- Closes the rear end of a hydraulic cylinder and passes its pull to a pivot eye.
- Datum: the cylinder's axis.
- Barrel: S355 tube, 75 mm outside, 60 mm bore, to be welded on. A breather hole, M10, is centred 14 mm from the barrel's end and must stay open.
- Eye: an S355 block whose flat end, 44 × 40 mm, is centred on the axis, also to be welded on.
- Pull: 30 to 52 kN, changing with every stroke of a robot arm.
- The oil is on the piston's other side; this end holds only air.
- Yearly need 300; indoors, painted.

This is a stepped disc, turned from S355 bar, which welds well to the barrel and the eye.

The flange has the barrel's 75 mm diameter, so the two meet edge to edge for a weld all round. It also leaves almost 8 mm beyond the eye's corners for a fillet. The pull comes in at the barrel's wall and leaves through the eye's smaller end, so the disc bends. Over a lever of about 10 mm, 52 kN gives some 82 MPa at 16 mm thickness, which is modest for a load that repeats with each stroke.

A spigot of 59.9 mm centres the disc in the 60 mm bore while it is welded. It is 8 mm long and ends 1 mm short of the breather's thread. No seal is needed, as there is no oil at this end.

The flange's edge toward the barrel has a bevel of 5 mm at 45°, the groove for the barrel's weld. With only a 0.5 mm chamfer there, a weld some 2 mm deep would hold the 7.5 mm wall, and 52 kN would load it with about 113 MPa, too much for a weld root that is pulled at each stroke. Filled with weld, the bevel brings this down to about 47 MPa, and the 2.5 mm of flat left inside it still stops the barrel.

CAD program (CadQuery, mm):

```python
"""Cylinder base."""

import cadquery as cq

LEAD_IN = 0.5  # chamfer on turned ends and on the mouths of seats
CYLINDER_BORE = 60  # oil on the rod's side, filled to 190 bar at 20 C with the link arm upright, pulls with 30 kN; a fast full stroke at 55 C raises that to 335 bar and 52 kN
CYLINDER_BASE = [(75, 16), (CYLINDER_BORE - 0.1, 8)]  # steps (diameter, length) upward from z = 0
WELD_BEVEL = 5  # at 45 degrees, on the flange's edge toward the barrel; to be filled with weld

(flange_d, flange_t), (spigot_d, spigot_l) = CYLINDER_BASE

result = (
    cq.Workplane("XY")
    .circle(flange_d / 2)
    .extrude(flange_t)
    .faces("<Z")
    .edges()
    .chamfer(LEAD_IN)
    .faces(">Z")
    .edges()
    .chamfer(WELD_BEVEL)
    .faces(">Z")
    .workplane()
    .circle(spigot_d / 2)
    .extrude(spigot_l)
    .faces(">Z")
    .edges()
    .chamfer(LEAD_IN)
)
```
